A spraying drone needs folding rotor blades for its two rotors that turn clockwise, seen from above.

- Datum: the blade's pivot, a 12 mm steel stud, 36 mm from the rotor's axis.
- The root lies between two flat washers, 34 mm across and 12 mm apart.
- The tip must stay within 600 mm of the rotor's axis.
- In hover the blade lifts 84 N at about 2,300 rpm; at peak, 185 N at up to 3,600 rpm.
- It must fold 90° either way. The hub's screw heads, 7 mm across, sit 13 mm from the rotor's axis both along and across the line of the studs. Their tops stand 2.4 mm above the lower washer's face.
- Spray, grit and sun wear it, and crews replace it in the field, so blades must match each other closely.
- 1,600 a year, besides spares.

Matching blades in this number point to a mould, and I use PA6-GF30. The blade reaches 509 mm from its pivot. Seen from above, its chord peaks at 86 mm, a third of the way out, and narrows to 20 mm at the tip. The pitch falls from 19° to 7°, as the speed grows along the span.

The root is the hard part. The blade weighs about 0.16 kg with its centre some 0.22 m from the axis, so at 3,600 rpm it pulls with 5 kN while lift bends it. The root is 12 mm high, but the blade beside it is under 6 mm thick. Five ribs, 2.4 mm thick, carry the height outward and run out by 110 mm. I estimate 36 MPa there, to be proved by a fatigue test.

A solid 12 mm root would sink and hold voids, so it is cored from both sides to a 4.2 mm web, leaving an eye, a rim and three spokes along the pull. The 36 mm round root clears the screw heads at 90°. When the trailing edge folds toward the rotor's axis it lies over one head, more than 1 mm above it.

The model, in CadQuery:

```python
"""Clockwise blade."""

import math
import cadquery as cq

BLADE_ROOT_D = 36
BLADE_ROOT_T = 12
BLADE_WEB = 4.2
BLADE_STUD_D = 12
BLADE_ROWS = [(12, 40, 0, 5.4), (45, 56, 14, 5.8), (110, 80, 19, 5.8), (170, 86, 15, 5.4), (260, 72, 11.5, 4.4), (360, 55, 9, 3.4), (460, 38, 7.5, 2.5), (509, 20, 7, 1.8)]
BLADE_RIBS, BLADE_RIB_T, BLADE_RIB_H = (-13, -6.5, 0, 6.5, 13), 2.4, (BLADE_ROOT_T, BLADE_ROOT_T, 10.5, 3)
BLADE_STATIONS, BLADE_EDGE = (0, 0.04, 0.15, 0.35, 0.6, 0.8, 1), 0.8


def tan(angle):
    return math.tan(math.radians(angle))


def post(d, height, draft=1):
    """A round boss that narrows as it rises (or falls, if height is negative)."""
    tip = d / 2 - abs(height) * tan(draft)
    return cq.Solid.makeCone(d / 2, tip, abs(height), dir=cq.Vector(0, 0, 1 if height > 0 else -1))


def foil(row, station, skin):
    """A point (y, z) of a blade's section: station 0 is the leading edge; skin 1 is the back, -1 the face, 0 the camber line."""
    span, chord, pitch, thickness = row
    y = chord * (0.38 - station)
    camber = 0.12 * chord * station * (1 - station) if pitch else 0
    return y, y * tan(pitch) + camber + skin * (BLADE_EDGE / 2 + (thickness - BLADE_EDGE) * 1.3 * math.sqrt(station) * (1 - station))


def blade_section(row):
    upper, lower = ([foil(row, s, skin) for s in BLADE_STATIONS] for skin in (1, -1))
    return (
        cq.Workplane("YZ", origin=(row[0], 0, 0))
        .spline(upper)
        .lineTo(*lower[-1])
        .spline(lower[-2::-1], includeCurrent=True)
        .close()
        .val()
    )


def make_anticlockwise_blade():
    blade = cq.Workplane(obj=cq.Solid.makeLoft([blade_section(row) for row in BLADE_ROWS]))
    for way in (1, -1):
        blade = blade.union(post(BLADE_ROOT_D, way * BLADE_ROOT_T / 2))
    for y in BLADE_RIBS:
        spine = [(x, 0) for x in (BLADE_ROWS[0][0], BLADE_ROOT_D / 2 + 1)] + [(row[0], foil(row, 0.38 - y / row[1], 0)[1]) for row in BLADE_ROWS[1:3]]
        upper, lower = [[(x, z + way * high / 2) for (x, z), high in zip(spine, BLADE_RIB_H)] for way in (1, -1)]
        rib = cq.Workplane("XZ", origin=(0, y, 0)).polyline(upper + lower[::-1]).close().extrude(BLADE_RIB_T / 2, both=True)
        blade = blade.union(rib)
    # the root is cored out between its eye, its rim and three spokes that lie along the pull
    pockets = (
        cq.Sketch()
        .circle(BLADE_ROOT_D / 2 - BLADE_RIB_T)
        .circle(BLADE_STUD_D / 2 + 3.2, mode="s")
        .push([(0, y) for y in BLADE_RIBS[1:-1]])
        .rect(BLADE_ROOT_D, BLADE_RIB_T, mode="s")
        .reset()
    )
    core = (
        cq.Workplane("XY", origin=(0, 0, -BLADE_ROOT_T / 2))
        .placeSketch(pockets)
        .extrude((BLADE_ROOT_T - BLADE_WEB) / 2, taper=1)
    )
    blade = blade.cut(core).cut(core.mirror("XY"))
    return blade.cut(cq.Workplane("XY").cylinder(BLADE_ROOT_T, BLADE_STUD_D / 2 + 0.1))


def make_clockwise_blade():
    return make_anticlockwise_blade().mirror("XZ")


result = make_clockwise_blade()
```
